The last gear of a robot cleaner's side-brush drive has to carry the brush as well. Datum: its own axis, z down from the motor's mounting face.

- Upper seat: acetal, 5.6 mm bore, z -0.8 to 2.8, with a thrust face at z 2.8.
- Lower seat: acetal, 7.2 mm bore, z 13.5 to 17.7, with a thrust face at z 13.5.
- Driving pinion: 12 teeth, module 0.6, 20 degrees, profile shift +0.3, acetal, 15.6 mm away, z 3 to 8.
- The wheel on that pinion's shaft passes 4.4 mm from your axis between z 8 and 12.5.
- Brush: soft hub with a hexagon socket 6.05 mm across flats, down to z 22.3. A 2.2 mm thread-forming screw on the axis holds it from below.

Torque is 0.017 N m running and 0.06 when hair jams the brush, at 140 rpm. The gearbox is greased. Yearly need: 100,000.

Gear and shaft are one PA6 moulding, so no joint has to carry the jam torque. Nylon is tough, and it runs quietly on acetal pinion and seats.

- **Teeth:** 15.6 mm centre distance gives 40 teeth, with -0.3 shift to match the pinion. At 0.06 N m a tooth carries 60 / 12 = 5 N. Over 4.5 mm of face that is about 5 / (4.5 x 0.6 x 0.4) = 5 MPa.
- **Shaft:** a 5.4 mm journal above and 7 mm below, each with 0.2 mm of play or a little more.
- **Neck:** between gear and lower seat it is 8.3 mm across, because the neighbour's teeth pass at 4.4 mm radius. Its end at z 13.3 is the thrust shoulder. Both thrust faces have 0.2 mm of play.
- **Drive end:** a hexagon 5.9 mm across flats, z 18.2 to 22.3, takes the torque. The screw in its 1.75 mm pilot only holds the brush on.
- **Coring:** a 3.4 mm bore from above leaves 1.9 to 2.6 mm of wall along the shaft, but only 1 mm in the upper journal. The gate sits on that journal's free end, away from the teeth. The thin journal freezes before the 2.5 mm neck behind it, so cut the first mouldings open at the neck and look for voids. If there are any, gate at three points on the 2 mm web instead, inside its recess.

The model, in build123d:

```python
"""Brush gear. Output gear with the brush's shaft; the shaft's shoulder bears on the lower seat's thrust face."""

import math
from build123d import *

WALL, DRAFT, LEAST_DRAFT = 2, 1, 0.6
SMALL_PILOT_D = 1.75
COARSE = 0.6
SHIFT = 0.3
BACKLASH = 0.06
OUTPUT_TEETH = 40
FACE = 4.5
GEAR_Z = 3
END_PLAY = 0.2
CASE_RIM_Z = 13.5
BRUSH_SEAT_Z = 30.5
BRUSH_SHAFT_D = 7
BRUSH_HEX = 6
BRUSH_HEX_Z = (8.2, 12.3)
CUT = Mode.SUBTRACT
SIDES = (1, -1)


def tan(degrees):
    return math.tan(math.radians(degrees))


def polar(r, degrees, x=0, y=0):
    return x + r * math.cos(math.radians(degrees)), y + r * math.sin(math.radians(degrees))


def turned(profile, arc=360, start=0, fillets=None):
    """A profile of (radius, z) points, turned about z; `fillets` gives the radius at some of these points."""
    with BuildPart() as body:
        with BuildSketch(Plane.XZ.rotated((0, 0, start))) as section:
            Polygon(*profile, align=None)
            for corner, r in (fillets or {}).items():
                fillet(section.vertices().sort_by_distance(corner)[0], r)
        revolve(axis=Axis.Z, revolution_arc=arc)
    return body.part


def peg(d, z0, z1, draft=0):
    """A round feature, d across at z0, that narrows toward z1 by its draft."""
    return turned([(0, z0), (d / 2, z0), (d / 2 - abs(z1 - z0) * tan(draft), z1), (0, z1)])


def toothed(module, teeth, shift):
    """Outline of a 20 degree spur gear. A pinion (shift > 0) has a tooth on +x, a wheel a gap."""
    pitch, pressure = module * teeth / 2, math.radians(20)
    base, tip, root = pitch * math.cos(pressure), pitch + module * (1 + shift), pitch - module * (1.25 - shift)
    involute = lambda angle: math.tan(angle) - angle
    thick = module * (math.pi / 2 + 2 * shift * math.tan(pressure)) - BACKLASH
    half = lambda r: math.degrees(thick / 2 / pitch + involute(pressure) - involute(math.acos(min(base / r, 1))))
    start, step = max(base, root), 360 / teeth
    flank = [start, (start + tip) / 2, tip]
    edges = []
    for k in range(teeth):
        at = step * (k + 0.5 * (shift < 0))
        for way in SIDES:
            edges.append(Edge.make_three_point_arc(*[polar(r, at + way * half(r)) for r in flank]))
            if root < base:
                edges.append(Edge.make_line(polar(root, at + way * half(base)), polar(base, at + way * half(base))))
        edges.append(Edge.make_line(polar(tip, at - half(tip)), polar(tip, at + half(tip))))
        edges.append(Edge.make_line(polar(root, at + half(start)), polar(root, at + step - half(start))))
    return Face(Wire(edges))


def teeth_of(module, teeth, shift, z0, z1):
    with BuildPart() as ring:
        extrude(Pos(0, 0, z0) * toothed(module, teeth, shift), z1 - z0, dir=(0, 0, 1))
    return ring.part


def web_recess(hub, module, teeth, z0, z1):
    """Ring-shaped hollow in a wheel's face, between hub and rim."""
    rim, lean = module * (teeth / 2 - 3.55 - SHIFT), abs(z1 - z0) * tan(DRAFT)
    return turned([(hub, z0), (rim, z0), (rim - lean, z1), (hub + lean, z1)])


BRUSH_TOP_D = 5.4


def hexagon(across_flats, z0, z1):
    with BuildPart() as body:
        with BuildSketch(Plane.XY.offset(z0)):
            RegularPolygon(across_flats / 2, 6, major_radius=False)
        extrude(amount=z1 - z0)
    return body.part


end, neck = (BRUSH_SEAT_Z - z for z in BRUSH_HEX_Z)
shoulder = CASE_RIM_Z - END_PLAY
with BuildPart() as gear:
    add(teeth_of(COARSE, OUTPUT_TEETH, -SHIFT, GEAR_Z, GEAR_Z + FACE))
    add(web_recess(4.2, COARSE, OUTPUT_TEETH, GEAR_Z, GEAR_Z + FACE - WALL), mode=CUT)
    add(peg(BRUSH_TOP_D, GEAR_Z, 0))
    add(peg(8.3, GEAR_Z + FACE, shoulder, LEAST_DRAFT))
    add(peg(BRUSH_SHAFT_D, shoulder, neck, LEAST_DRAFT))
    add(hexagon(BRUSH_HEX - 0.1, neck, end))
    add(peg(3.4, 0, end - 8, LEAST_DRAFT), mode=CUT)
    add(peg(SMALL_PILOT_D, end - 8, end), mode=CUT)

result = gear.part
```
